Design the deck of a four-rotor racing craft. Datum: the craft's centre, nose to -y, sizes in mm.

- A 0.3 kg load is strapped on top, so no screw head may stand proud under it. Its 16 mm strap crosses beneath the deck at y = 0, between the arms, and comes up round both flanks.
- Four arms are clamped beneath by M3 screws at (±15.25, ±15.25) and (±30.0, ±26.4). The outer four lie clear of the load. Each arm brings 10 N upward from a motor at (±90, ±71.6).
- M3 screws enter two camera cheeks at (±15.5, -31.5) and two tail posts at (±15.5, 64). The tail pair also hold an antenna holder, which stands on the deck behind the load.
- The cheeks are 6 thick, centred on x = ±15.5, and rise past the deck ahead of y = -39.4. The deck should steady them sideways.
- 1 mm aerial cables come up at (±4.4, 61.5), other leads on the middle line near y = 38.
- An aerial jack needs the middle 6 mm free aft of y = 66.

Used outdoors; 1,000 a year.

Two motors lift each end with 2 x 10 N at 71.6 mm, 1,432 N mm across the waist. The windows leave 20 mm of plate there, so 2 mm sheet sees 1,432/(20 x 2²/6) = 107 MPa. 7075-T6 yields near 500.

The 2 mm also suits the flush heads: an M3 countersink goes 1.4 mm deep and leaves 0.6. The six screws under or near the load are countersunk; the outer arm screws and the tail screws have plain holes.

Lobes follow the arms past their outer screws. At the nose, two forks 6.2 mm wide take the cheeks with 0.1 mm play a side, and their corners are relieved so that a square cheek seats. Four windows lighten the middle.

The plate is routed deck side up, then turned over to break the lower edges of the outline, where the strap would chafe, and of the hatch and aerial holes, where leads would. It is anodised.

The load's strap bends round the lower edges at the waist, and could be cut in flight if they were sharp. They are broken by 0.3 mm, like the upper ones. The straight at x = ±18.5 ends at y = ±7.2, short of the strap's margins at ±8, so the break runs on into the corner curves, and from there round the whole outline in one pass.

The model, in build123d:

```python
"""Top plate."""

from math import cos, radians, sin, tan
from build123d import *

TOP_T = 2
BODY_X = 18.5  # half width over the cheeks, posts and side plates
POST_T = 6  # cheek rims and tail posts
POST_X = BODY_X - POST_T / 2
M3_CLEAR = 3.2
SINK_D = 6  # head of a DIN 7991 M3 screw
EDGE = 0.3
RELIEF_R = 0.8  # least inside radius
PLAY = 0.1
STACK = 30.5 / 2  # 30.5 mm flight stack pattern; the inner root screws carry it
ARM_ANGLE = 37
ROOT_PITCH = 18.5
LOBE = [(20.6, -6.7, 2), (23.6, -4.2, 2), (23.6, 4.2, 2), (20.6, 6.7, 2)]  # along the arm, from the inner root screw
WAIST_Y = 9.2
CAGE_STEP_Y = -39.4
CAGE_SCREW_Y = -31.5
TAIL_TOP_Y = 64
PLATE_X = 20.5
TOP_NOSE = [(7.5, -37.3, 2.5), (10, -44.5, 0.8), (20.6, -44.5, 0.8), (22.6, -39, 4), (22.6, -29.9, 1.4)]
TAIL_Y = 68.5
TOP_TAIL = [(BODY_X, 26.1, 3.5), (BODY_X, 50.5, 2), (PLATE_X, 53, 2), (PLATE_X, TAIL_Y, 4)]
SMA_NOTCH = [(5.5, TAIL_Y, 1), (3.5, TAIL_Y - 3, 1.5)]  # clears the body of an SMA jack, under the holder
X_WINDOW = [(4.9, 0, 1), (13.8, -8.9, 1), (13.8, 8.9, 1)]
HATCH_W, HATCH_Y0, HATCH_Y1 = 17, 26.5, 49
TIE_SLOTS = [(11.7, 36, 6, 2.2), (5, 56.5, 5, 2.8)]  # x, y, length, width
AERIAL_HOLE_Y, AERIAL_HOLE_D = 61.5, 2.7  # under the holder
TUBE_SPLAY = 24
SOCKET_AT = (7.5, 4.5, 3.2)
QUADRANTS = [(-1, 1), (-1, -1), (1, 1), (1, -1)]
ARM_COS, ARM_SIN = cos(radians(ARM_ANGLE)), sin(radians(ARM_ANGLE))


def outline(corners):
    """A face within straight sides and rounded corners."""
    with BuildSketch() as sketch:
        with BuildLine():
            FilletPolyline([c[:2] for c in corners], radius=[c[2] for c in corners], close=True)
        make_face()
    return sketch.sketch


def both_sides(half):
    return half + [(-x, y, r) for x, y, r in reversed(half) if x]


def on_arm(along, across, quadrant=(1, 1)):
    """Place in plan of a point measured from an arm's inner root screw."""
    return (quadrant[0] * (STACK + along * ARM_COS - across * ARM_SIN), quadrant[1] * (STACK + along * ARM_SIN + across * ARM_COS))


def pair(x, y):
    return [(x, y), (-x, y)]


INNER_SCREWS = [on_arm(0, 0, q) for q in QUADRANTS]
OUTER_SCREWS = [on_arm(ROOT_PITCH, 0, q) for q in QUADRANTS]
TOP_SINKS = INNER_SCREWS + pair(POST_X, CAGE_SCREW_Y)
REAR_LOBE = [(BODY_X, WAIST_Y, 4)] + [(*on_arm(u, v), r) for u, v, r in LOBE]
FRONT_LOBE = [(x, -y, r) for x, y, r in reversed(REAR_LOBE)]


def top_outline():
    return outline(both_sides(TOP_NOSE + FRONT_LOBE + REAR_LOBE + TOP_TAIL + SMA_NOTCH))


def hatch():
    with BuildSketch() as opening, Locations((0, (HATCH_Y0 + HATCH_Y1) / 2)):
        RectangleRounded(HATCH_W, HATCH_Y1 - HATCH_Y0, 1.5)
    return opening.sketch


AERIAL_X = round(SOCKET_AT[0] - (TAIL_TOP_Y + SOCKET_AT[1] - AERIAL_HOLE_Y) * tan(radians(TUBE_SPLAY)), 1)

fork_w = POST_T + 2 * PLAY
with BuildPart() as plate:
    extrude(top_outline(), TOP_T, dir=(0, 0, 1))
    chamfer(plate.edges().filter_by(Plane.XY), EDGE)  # below too, where the load's strap bends round the waist
    with BuildSketch():  # the ways for leads, with both edges broken
        add(hatch())
        with Locations(pair(AERIAL_X, AERIAL_HOLE_Y)):
            Circle(AERIAL_HOLE_D / 2)
    extrude(amount=TOP_T, mode=Mode.SUBTRACT)
    chamfer(plate.edges(Select.LAST).filter_by(Plane.XY), EDGE)
    with BuildSketch():
        with PolarLocations(0, 4):
            add(outline(X_WINDOW))
        for x, y, length, width in TIE_SLOTS:
            with Locations(pair(x, y)):
                SlotOverall(length, width, rotation=90)
        with Locations(pair(POST_X, CAGE_STEP_Y + PLAY)):  # forks for the cheeks; their corners are relieved
            Rectangle(fork_w, 10, align=(Align.CENTER, Align.MAX))
            with Locations(pair(fork_w / 2 - RELIEF_R, 0)):
                Circle(RELIEF_R)
        with Locations(OUTER_SCREWS + pair(POST_X, TAIL_TOP_Y)):
            Circle(M3_CLEAR / 2)
    extrude(amount=TOP_T, mode=Mode.SUBTRACT)
    with Locations([(x, y, TOP_T) for x, y in TOP_SINKS]):
        CounterSinkHole(M3_CLEAR / 2, SINK_D / 2, counter_sink_angle=90)

result = plate.part
```
